With a bicycle's freehub pulled off for cleaning, nothing else stops its six pawls from sliding out of their sockets. One retainer has to hold them all. Diameters are centred on the freehub's axis, in mm.
- Groove round the pawl carrier: 32.2 floor diameter, 1.0 wide, in a 34.4 outside.
- Each pawl has a slot in line with the groove: 1.1 wide, with a floor nearly 6 long at 31.9 diameter when the pawl is engaged.
- A toothed ring of 35 bore turns round the carrier and must not be touched.
- Fitted last, over the pawls.
- Oily, with some damp.

One open ring of stainless spring wire does the job: it can be sprung over the carrier, and damp does not rust it. It is simply bent from straight wire.

The wire is 0.9 mm thick, which leaves 0.1 mm of play in the groove and 0.2 mm in the slots. Resting on the groove's floor it reaches 34.0 mm diameter, so it lies 0.2 mm below the carrier's surface and clear of the toothed ring. It also stands just above the slots' floors, and leaves the engaged pawls free.

The ring spans 352 degrees. The remaining gap is about 2.3 mm, shorter than a pawl's slot, so no pawl can escape through it if the ring creeps round.

The program draws the ring as it sits, 32.2 mm inside. Bent to that size it would lie in the groove without gripping it. So it is bent 1.4 mm smaller, to 30.8 mm inside, where the ends of the same wire overlap by about 7 degrees. Sprung open into the groove, it then grips the floor and leaves the gap above.

The part in OpenSCAD (millimetres):

```openscad
// Pawl retainer, drawn as it sits in the groove; it is bent smaller, to 30.8 mm inside, so that it grips.

$fn = 96;

RETAINER_WIRE = 0.9;
RETAINER_ARC = 352;  // as it sits; as bent, the same wire spans about 367 degrees, its ends side by side
RETAINER_GROOVE_D = 32.2;

rotate_extrude(angle = RETAINER_ARC, $fn = 240)
    translate([(RETAINER_GROOVE_D + RETAINER_WIRE) / 2, 0])
        circle(d = RETAINER_WIRE);
```
